Design the body of a shielded RJ45 jack that clips into a panel. Sizes in mm, behind the port face and above its lower edge.

- Plug: opening 11.9 x 6.8, floor at 5.0; latch slots 6.3 wide up to 13.3 and 4.06 wide up to 14.7; latch catches 2.4 behind the face; plug stops at 8.5. It pulls with 75 N.
- Panel: 1.5 sheet, front surface 7.4 behind the face; opening 14.7 wide, from -3.3 to 16.0. The jack goes in from behind and is freed there by one finger.
- Metal skin round the nose: 0.25 thick, 14.5 x 16 outside. It goes on from the front, raised by 2.03, and then drops into place. Its two earth fingers, 1.8 wide at height 8.4, lie beside the plug, 12.4 across their outer faces, and reach 5.9 behind the face.
- Eight sprung contact tips, 0.45 wide at 1.02 pitch, press upward at 8.5 to 9.9 behind the face and must stay apart.
- Contact insert: 11.7 wide, underside at 1.25, enters from the rear.
- Rear shell: two sprung tongues, 2.4 wide at height 2.8, whose ends catch 12.3 behind the face. Inside it is 15.3 wide, and 14.8 above height 12.5, where the skin's ears are pressed onto it 9.3 to 11.1 behind the face.
- Flame class V-0, indoors; 500,000 a year.

The walls beside the port are only about 1 mm thick, 0.6 to 0.7 mm beside the earth fingers, and one part of the body must spring. I choose injection-moulded PA6 V0, which fills thin walls and tolerates bending.

Everything opens along the plug's axis, so the mould needs no slides. Faces where its halves shut on each other lean 3 degrees.

A fixed lug, 9.8 wide and 1.7 high, hooks over the panel's upper edge. Below, an 11 mm wide latch carries a barb 9.5 from its root. Passing the opening bends it 0.95: 1.5 x 1.1 x 0.95 / 9.5² = 1.7% strain. A keel above stops it after about 1.4. The finger presses only 5.75 from the root, so freeing the latch strains it more: 3 x 1.1 x 0.95 / (5.75 x (3 x 9.5 - 5.75)) = 2.4%, and 3.5% against the keel. The PA6 must therefore be unfilled; with glass fibre it bears only about 2%. The finger pad starts 10.4 behind the face, clear of the panel.

The plug's latch bears on two shoulders 2.1 long and 1.4 high; at their side roots 75 N gives 13 MPa.

Behind the plug's stop, a comb with 0.6 slots separates the contact tips. Recesses in the cheeks, open to the front, take the shell's tongues.

The model, in CadQuery:

```python
"""Housing."""

from math import radians, tan
import cadquery as cq

DRAFT, SHUT_OFF, PLAY = 0.5, 3, 0.05  # edges along which the mould's halves shut on each other lean by SHUT_OFF
LEAN = tan(radians(SHUT_OFF))
SHEET = 0.25
BEND_R = 0.25
SKIN = SHEET + 0.03
FACE_W = 14.5
FACE_H = 16
LUG_W, LUG_H, LUG_L, LUG_Y, LUG_R = 9.8, 1.7, 2.6, -7.4, 0.25
LATCH_W, LATCH_TIP, LATCH_HEEL, BARB_H, RAMP_H = 11, -5.2, -17.4, 0.7, 1
PANEL_H = 19.3
LATCH_PRELOAD = 0.25
LATCH_Z = FACE_H - PANEL_H - LATCH_PRELOAD
LATCH_ROOT, LATCH_TOP, KEEL_END, KEEL_Z = -16.9, (-2.1, -2.2), -20.4, (-1.05, -0.8)
PAD_W, PAD_Y, PAD_Z = 5, (-10.4, -11.9), -5.3
COLLAR_END, CHEEK_END, CHEEK_Z = -11.1, -13.3, 8.8
NOTCH_W, NOTCH_Y, WINDOW_Z = 6.5, -9.9, (12.8, 14.4)
PORT_W = 11.9
PORT_H = 6.8
PORT_Z = 5
PORT_STOP = -8.5
WIDE_SLOT, WIDE_Z, NARROW_SLOT, NARROW_Z, CATCH_Y = 6.3, 13.3, 4.06, 14.7, -2.4
PITCH = 1.02
CONTACT_X = [(pin - 4.5) * PITCH for pin in range(1, 9)]
FRONT_WALL, COMB_END, COMB_SLOT, COMB_FOOT, COMB_TOP = -1.3, -9.9, 0.6, 5.35, 10.2
FINGER_W = 1.8
FINGER_ROOM = 12.6
FINGER_END = -5.9
FINGER_Z = PORT_Z + PORT_H / 2
CONTACT_T = 0.45
CONTACT_R = 0.9
CONTACT_SLOPE = 14
CONTACT_RAMP = 25
CONTACT_NOSE = -1.65
CONTACT_KNEE = -5.5
FLOOR_Z = 1.25
GROOVE_Z = 1.9
BLOCK_W = 15.1
OVER_LUG = LUG_H + SKIN + PLAY
BASE_W = 15.8
BASE_FRONT = -9.3
JOGGLE_Z = (11.9, 12.5)
LANCE_W = 2.4
LANCE_L = 2.5
LANCE_Y = -11.1
LANCE_Z = 2.8
LIFT = -PAD_Z


def rearward(y):
    return cq.Workplane("XZ", origin=(0, y, 0))


def forward(y):
    return cq.Workplane(cq.Plane((0, y, 0), (-1, 0, 0), (0, 1, 0)))


def band(plane, width, low, high):
    """A rectangle, centred across the sketch, from low to high."""
    return plane.center(0, (low + high) / 2).rect(width, high - low)


def slab(width, points):
    """A side profile, given by its (y, z) points, extruded to a width centred on the housing."""
    return cq.Workplane("YZ", origin=(-width / 2, 0, 0)).polyline(points).close().extrude(width)


def symmetric(half):
    return [*half, *[(-x, y) for x, y in reversed(half)]]


BEAM_Z, COIL_R = GROOVE_Z + CONTACT_T / 2, CONTACT_R + CONTACT_T / 2
CONTACT_APEX = CONTACT_NOSE - COIL_R + COIL_R / tan(radians(CONTACT_SLOPE / 2))
KNEE_Z = BEAM_Z + (CONTACT_APEX - CONTACT_KNEE) * tan(radians(CONTACT_SLOPE))


def contact_height(y):
    return KNEE_Z + (CONTACT_KNEE - y) * tan(radians(CONTACT_RAMP))


def port_wedge():
    """The room of the port's core, between the two leaning faces on which the rear cores shut."""
    floor = [(y, PORT_Z - 0.02 + (FRONT_WALL - y) * LEAN) for y in (0, COMB_END)]
    ceiling = [(y, PORT_Z + PORT_H + (y - PORT_STOP) * LEAN) for y in (PORT_STOP, CATCH_Y)]
    return slab(2 * FACE_W, [*floor, (COMB_END, COMB_TOP - 1), (PORT_STOP, COMB_TOP - 1), *ceiling,
                             (CATCH_Y, FACE_H), (0, FACE_H)])


def side_cores(tip, root, x, z, width, height):
    """Two blades from the front. Their inner faces, at x on the tip, have draft, and the others lean."""
    inward, grow = (root - tip) * tan(radians(DRAFT)), (root - tip) * LEAN
    return (
        cq.Workplane("XZ", origin=(x + width / 2, tip, z))
        .rect(width, height)
        .workplane(offset=tip - root)
        .center((grow - inward) / 2, 0)
        .rect(inward + width + grow, height + 2 * grow)
        .loft(ruled=True)
        .mirror("YZ", union=True)
    )


def front_cores():
    """What is hollowed out of the housing from the front."""
    # plug cavity and latch slots; a low ridge carries the wide slot on to the stop
    cores = band(rearward(0), PORT_W + 0.08, PORT_Z - 0.04, PORT_Z + PORT_H + 0.04).extrude(-PORT_STOP, taper=DRAFT)
    for width, top in ((PORT_W, PORT_Z + PORT_H), (WIDE_SLOT, WIDE_Z), (NARROW_SLOT, NARROW_Z)):
        cores = cores.union(band(rearward(0), width, PORT_Z, top).extrude(-CATCH_Y))
    cores = cores.union(band(rearward(CATCH_Y), WIDE_SLOT, PORT_Z, WIDE_Z).extrude(CATCH_Y - PORT_STOP, taper=DRAFT))
    # room for the skin's earth fingers, also while the skin is lifted over the lug
    cores = cores.union(
        band(rearward(0), FINGER_ROOM, FINGER_Z - FINGER_W / 2 - 0.3, FINGER_Z + FINGER_W / 2 + OVER_LUG + 0.3)
        .extrude(0.5 - FINGER_END, taper=DRAFT)
    )
    # comb with lead-ins; the contacts' tips press on the ends of its slots
    slot = (
        rearward(PORT_STOP)
        .polyline(symmetric([(COMB_SLOT / 2 + 0.1, COMB_FOOT), (COMB_SLOT / 2, COMB_FOOT + 0.4),
                             (COMB_SLOT / 2, contact_height(COMB_END) + CONTACT_T / 2)]))
        .close()
        .extrude(PORT_STOP - COMB_END)
    )
    for x in CONTACT_X:
        cores = cores.union(slot.translate((x, 0, 0)))
    cores = cores.intersect(port_wedge())
    # seats for the rear shell's tongues
    cores = cores.union(
        side_cores(LANCE_Y - LANCE_L / 2 - PLAY, BASE_FRONT, BLOCK_W / 2 - 0.52, LANCE_Z, 1.1, LANCE_W + 0.6)
    )
    # the gap over the panel latch flares at its edges
    cores = cores.union(
        side_cores(LATCH_ROOT, LATCH_TIP, LATCH_W / 2 - 0.12, (LATCH_TOP[0] + KEEL_Z[0]) / 2, 1.5, KEEL_Z[0] - LATCH_TOP[0])
    )
    # gap in the panel latch's barb, up to its finger pad
    return cores.union(band(rearward(0), PAD_W + 1.4, PAD_Z - 1, LATCH_Z + 0.7).extrude(-PAD_Y[0], taper=SHUT_OFF))


def rear_cores():
    """The contact insert's channel, the room for the plug's latch, the hollows beside it and the room behind the comb."""
    cores = cq.Workplane()
    for width, bottom, top, end in (
            (PORT_W, FLOOR_Z, COMB_FOOT + 0.1, FRONT_WALL),
            (WIDE_SLOT, COMB_TOP, NARROW_Z, CATCH_Y),
            (PORT_W, *WINDOW_Z, CATCH_Y),
            (PORT_W, PORT_Z - 1, COMB_TOP - 1, COMB_END)):
        grow = (end - KEEL_END) * tan(radians(DRAFT))
        cores = cores.union(
            band(forward(KEEL_END), width + 2 * grow, bottom - grow, top + grow).extrude(end - KEEL_END, taper=DRAFT)
        )
    return cores.cut(port_wedge())


LATCH_GAP = [(LATCH_TIP, LATCH_TOP[1]), (LATCH_ROOT, LATCH_TOP[0]), (LATCH_ROOT, KEEL_Z[0]), (LUG_Y, KEEL_Z[1])]

high = FACE_H - SKIN

# sprung panel latch, whose ramp meets the panel's edge as the jack rocks in; the keel above it stops its travel
housing = (
    slab(LATCH_W, [(KEEL_END, FLOOR_Z), (KEEL_END, -SKIN), (LATCH_HEEL, LATCH_Z + 0.4), (LUG_Y, LATCH_Z),
                   (LUG_Y, LATCH_Z - BARB_H), (LUG_Y + 0.3, LATCH_Z - BARB_H), (LATCH_TIP, LATCH_Z + RAMP_H),
                   *LATCH_GAP, (LUG_Y, FLOOR_Z)])
    .edges("|X")
    .filter(lambda e: LATCH_HEEL - 0.01 < e.Center().y < LATCH_ROOT + 0.01)
    .fillet(0.45)
)
# finger pad, which frees the latch from behind the panel
housing = housing.union(
    slab(PAD_W, [(PAD_Y[0], LATCH_TOP[1] - 0.5), (PAD_Y[1] - 0.8, LATCH_TOP[1] - 0.5),
                 (PAD_Y[1], PAD_Z), (PAD_Y[0], PAD_Z + 0.02)])
)
housing = housing.intersect(
    cq.Workplane("XY", origin=(0, 0, -LIFT - 1))
    .polyline(symmetric([(LATCH_W / 2 - 0.15, KEEL_END - 1), (LATCH_W / 2, LUG_Y), (LATCH_W / 2, 0)]))
    .close()
    .extrude(FACE_H)
)
# nose, collar (the anvil on which the skin's ears are pressed shut), and the cheeks that bear on the panel
for plane, width, top, length, taper in (
        (forward(LUG_Y), FACE_W - 2 * SKIN, high, -LUG_Y - SKIN, DRAFT),
        (rearward(LUG_Y), FACE_W - 2 * SKIN, high, LUG_Y - BASE_FRONT, 0),
        (rearward(BASE_FRONT), BASE_W - 4 * SHEET, high, BASE_FRONT - COLLAR_END, 0),
        (rearward(BASE_FRONT), BLOCK_W, JOGGLE_Z[0], BASE_FRONT - COLLAR_END, DRAFT),
        (rearward(BASE_FRONT), BLOCK_W, CHEEK_Z, BASE_FRONT - CHEEK_END, DRAFT)):
    housing = housing.union(
        band(plane, width - 2 * BEND_R, SKIN + BEND_R, top - BEND_R).offset2D(BEND_R).extrude(length, taper=taper)
    )
# fixed panel lug
housing = housing.union(
    slab(LUG_W, [(LUG_Y, high - 0.2), (LUG_Y + LUG_L, high - 0.2), (LUG_Y + LUG_L, FACE_H),
                 (LUG_Y + 0.6, FACE_H + LUG_H), (LUG_Y, FACE_H + LUG_H)])
    .edges("|X and >Z")
    .fillet(LUG_R)
)
housing = housing.cut(front_cores()).cut(rear_cores())
housing = housing.cut(band(rearward(NOTCH_Y), NOTCH_W, WINDOW_Z[0], FACE_H).extrude(NOTCH_Y - COLLAR_END))

result = housing
```
